- Number needed: 30 a year, one for each leg of a six-legged walking robot.
- Job: the undriven side of the thigh. It keeps the hip and knee joints square while a second bar, 49 mm away, takes the servos' torque.
- Datum: midway between the joint axes, which are 65 mm apart.
- At each axis a fixed 5.97 mm pin enters from the inner side, carrying a 6 × 13 × 5 mm bearing flush with the bar's inner face. The pin ends 0.3 mm beyond the bearing.
- A post from the other bar meets the inner face at mid-length, 8.8 mm below the line of the axes. It has an M3 thread and a tongue 4.96 mm wide, 9 mm long and 2.7 mm high.
- The post must pass an estimated 5.8 N m between the bars when a leg is blocked.
- A cable harness runs along the outer side and needs a smooth face.

With no coupling to carry, this bar can stay flat on the outside, where the harness lies. It is milled from 6 mm thick 6061, because the two bearing seats must match the 65 mm axis spacing.

The seats are 12.99 mm in diameter and open to the inner face. The bearings go in from there and rest on 1 mm lips with 10.5 mm openings. The pins end inside the bar's thickness, so they cannot rub the cables.

The 20 mm eyes leave 3.5 mm round each bearing. Between them the bar is 12 mm wide, with a lobe below for the post.

Only the post ties this bar to the driven one. Its tongue sits in a slot 5 mm wide and 3 mm deep, and the slot's flanks stop the bars turning against each other. The remaining 3 mm takes the clamping screw.

The part in OpenSCAD (millimetres):

```openscad
// Thigh idler bar.

$fn = 96;

CLEAR_3 = 3.4;
LEAD_IN = 0.3;
PLATE_T = 6;
BEARING_W = 5;
SEAT_D = 12.99;
LIP_D = 10.5;
THIGH_L = 65;
EYE_D = 20;
BAR_W = 12;
BLEND_R = 6;
SPACER_Y = -8.8;
LOBE = [15, 11];
TONGUE_H = 3;
TONGUE_SLOT = [11, 5];
TONGUE_R = 1.7;
eps = 0.01;

// Cutter from z = 0 down.
module bored(d, depth, lead_in = 0) {
    translate([0, 0, -depth])
        cylinder(d = d, h = depth + eps);
    if (lead_in > 0)
        translate([0, 0, -lead_in])
            cylinder(r1 = d / 2, r2 = d / 2 + lead_in + eps, h = lead_in + eps);
}

// Bearing seat with a lip, open at z = PLATE_T.
module idler_eye(x, seat = SEAT_D, lip = LIP_D) {
    translate([x, 0, PLATE_T]) {
        bored(seat, BEARING_W, LEAD_IN);
        bored(lip, PLATE_T + eps);
    }
}

module slot_overall(size) {
    hull()
        for (side = [-1, 1])
            translate([side * (size[0] - size[1]) / 2, 0])
                circle(d = size[1]);
}

// Both bars of the thigh, centred; the lobe keeps the spacer out of the shin's way.
module thigh_plan() {
    difference() {
        offset(r = -BLEND_R) offset(delta = BLEND_R) {
            square([THIGH_L, BAR_W], center = true);
            for (x = [-THIGH_L / 2, THIGH_L / 2])
                translate([x, 0])
                    circle(d = EYE_D);
            translate([0, SPACER_Y])
                slot_overall(LOBE);
        }
        translate([0, SPACER_Y])
            circle(d = CLEAR_3);
    }
}

// Takes the spacer's tongue, from z up.
module tongue_slot(z) {
    translate([0, SPACER_Y, z])
        linear_extrude(TONGUE_H + eps)
            offset(r = TONGUE_R) offset(delta = -TONGUE_R)
                square(TONGUE_SLOT, center = true);
}

difference() {
    linear_extrude(PLATE_T)
        thigh_plan();
    for (x = [-THIGH_L / 2, THIGH_L / 2])
        idler_eye(x);
    tongue_slot(PLATE_T - TONGUE_H);
}
```
